- Fixes two landing legs to the underside of a drone's frame plate, on one side.
- Datum: the plate's underside; x runs outward from the drone's centre, y along the drone.
- The legs are 16 mm tubes. Their axes meet the datum at x = 108, y = ±55, and lean outward by 16 degrees on the way down.
- Two M4 screws come through the plate at (93, ±22) and reach 6.5 mm below it.
- Two M3 frame bolts come through at (88, ±62) and reach 7.5 mm below it. They also need a thread here.
- A cover's flange occupies everything inside x = 77.
- Hard landing: each leg brings up to 180 N along it and 10 N m of bending across the drone.
- The legs must be replaceable.
- Outdoors, with crop chemicals.
- 20,000 a year.

The bracket turns a flat joint into two leaning sockets. As one A380 casting it also keeps the legs parallel, which two separate sockets would leave to assembly.

The pad is 7 mm thick, so nearly the full reach of the screws finds thread. It is about 24 mm wide and starts at x = 79, clear of the flange. Two legs bring 20 N m. Four screws with levers of about 12 mm to the pad's edge share it at roughly 420 N each.

The casting is drawn along the legs, not square to the plate, so both sockets come out of the mould without slides. Each reaches 42 mm down and holds 32 mm of tube. The cast holes are left small and opened to 16.1 mm on the mill, as a drafted hole would let the leg rock. An M4 bolt crosses each socket 28 mm down, so a bent leg can be changed. A rib joins the two sockets.

The model, in FreeCAD:

```python
"""Leg bracket. Its z axis runs up along the legs; its origin lies in the plate's underside at the brief's x = 108, y = 0."""

import math
import FreeCAD as App
import Part
from FreeCAD import Vector

BOOM_Z = 492  # height of a boom's axis in its clamp
DRAFT = 1
CAST_DRAFT = 2
PLATE_T = 1.5
CLAMP_R = 89
CLAMP_H = 17
CLAMP_BOLTS = [(x, y) for x in (-17, 17) for y in (-18.5, 18.5)]
LOWER_Z = BOOM_Z - CLAMP_H - PLATE_T
TRACK, SPLAY, LEG_Y = 480, 16, 55
LEG_D = 16
LEG_FROM = 12
LEG_L = 458
CUSHION_D = 25
BRACKET_T, BRACKET_X, BRACKET_HALF, LEG_SOCKET_D, LEG_SOCKET_L, LEG_BOLT = 7, (79, 103), 68, 23, 42, 28
BRACKET_SCREWS = [(93, -22), (93, 22)]
QUARTERS = (0, 90, 180, 270)


def cos(degrees):
    return math.cos(math.radians(degrees))


def sin(degrees):
    return math.sin(math.radians(degrees))


def tan(degrees):
    return math.tan(math.radians(degrees))


def pos(x, y, z):
    return App.Placement(Vector(x, y, z), App.Rotation())


def rot(axis, degrees):
    return App.Placement(Vector(0, 0, 0), App.Rotation(axis, degrees))


X, Y, Z = Vector(1, 0, 0), Vector(0, 1, 0), Vector(0, 0, 1)
LEG_TOP = (LOWER_Z - CUSHION_D / 2) / cos(SPLAY)
CLAMPS = [rot(Z, 45 + turn) * pos(CLAMP_R, 0, BOOM_Z) for turn in QUARTERS]
GEARS = [rot(Z, turn) * pos(TRACK / 2, 0, CUSHION_D / 2) * rot(Y, -SPLAY) for turn in (0, 180)]  # right, left; z runs up the legs
BRACKETS = [gear * pos(0, 0, LEG_TOP) for gear in GEARS]
FRAME_BOLTS = [tuple((clamp * pos(x, y, 0)).Base)[:2] for clamp in CLAMPS for x, y in CLAMP_BOLTS]


def outline(w, h, x, z, r=0):
    """A wire round an oblong centred on (x, 0) at height z, with corners of radius r."""
    if not r:
        corners = [(-1, -1), (1, -1), (1, 1), (-1, 1), (-1, -1)]
        return Part.makePolygon([Vector(x + i * w / 2, j * h / 2, z) for i, j in corners])
    arcs = []
    for (i, j), turn in zip([(1, 1), (-1, 1), (-1, -1), (1, -1)], QUARTERS):
        centre = Vector(x + i * (w / 2 - r), j * (h / 2 - r), z)
        arcs.append([centre + Vector(r * cos(a), r * sin(a), 0) for a in (turn, turn + 45, turn + 90)])
    edges = []
    for n, arc in enumerate(arcs):
        edges.append(Part.Arc(*arc).toShape())
        edges.append(Part.LineSegment(arc[2], arcs[(n + 1) % 4][0]).toShape())
    return Part.Wire(edges)


def prism(w, h, x, z0, z1, r=0, draft=0):
    """An oblong block from z0 to z1, narrowing by its draft."""
    inset = abs(z1 - z0) * tan(draft)
    end = outline(w - 2 * inset, h - 2 * inset, x, z1, r - inset if r else 0)
    return Part.makeLoft([outline(w, h, x, z0, r), end], True, True)


def peg(d, z0, z1, y, draft):
    """A round boss of diameter d at z0, which narrows toward z1 by its draft."""
    length = abs(z1 - z0)
    way = Vector(0, 0, math.copysign(1, z1 - z0))
    return Part.makeCone(d / 2, d / 2 - length * tan(draft), length, Vector(0, y, z0), way)


def holes(d, places, z0, z1, at):
    return [Part.makeCylinder(d / 2, z1 - z0, Vector(x, y, z0)).transformed(at.toMatrix()) for x, y in places]


BRACKET_TOP = BRACKETS[0].inverse() * pos(0, 0, LOWER_Z)  # the lower plate's underside, as the bracket sees it
BRACKET_BOLTS = [(x, y) for x, y in FRAME_BOLTS if x > BRACKET_X[0]]
LEG_END = LEG_FROM + LEG_L - LEG_TOP
machined = True

inner, outer = ((BRACKET_TOP * pos(x, 0, 0)).Base.x for x in BRACKET_X)

plate = prism(outer - inner, 2 * BRACKET_HALF, (inner + outer) / 2, 10, -10, r=5, draft=CAST_DRAFT)
above = Part.makeBox(200, 200, 100, Vector(0, -100, -BRACKET_T)).transformed(BRACKET_TOP.toMatrix())
plate = plate.common(above)

rib = prism(3.6, 2 * LEG_Y, outer - 2.2, 5, -16, draft=CAST_DRAFT)
sockets = [peg(LEG_SOCKET_D + 2 * (LEG_BOLT + 5) * tan(DRAFT), 5, -LEG_SOCKET_L, y, DRAFT) for y in (-LEG_Y, LEG_Y)]
bracket = plate.multiFuse([rib] + sockets).removeSplitter()

for y in (-LEG_Y, LEG_Y):
    bracket = bracket.cut(peg(LEG_D - 0.6, -LEG_SOCKET_L, LEG_END + 3, y, CAST_DRAFT))

over = Part.makeBox(200, 200, 100, Vector(0, -100, 0)).transformed(BRACKET_TOP.toMatrix())
bracket = bracket.cut(over)

if machined:
    for y in (-LEG_Y, LEG_Y):
        bracket = bracket.cut(Part.makeCylinder((LEG_D + 0.1) / 2, LEG_END + LEG_SOCKET_L, Vector(0, y, -LEG_SOCKET_L)))
        bracket = bracket.cut(Part.makeCylinder(4.1 / 2, 2 * LEG_D, Vector(-LEG_D, y, -LEG_BOLT), X))
    for hole in holes(3, BRACKET_BOLTS, -BRACKET_T - 1, 1, BRACKET_TOP):
        bracket = bracket.cut(hole)
    for hole in holes(4, BRACKET_SCREWS, -BRACKET_T - 1, 1, BRACKET_TOP):
        bracket = bracket.cut(hole)

result = bracket.removeSplitter()
Part.show(result)
```
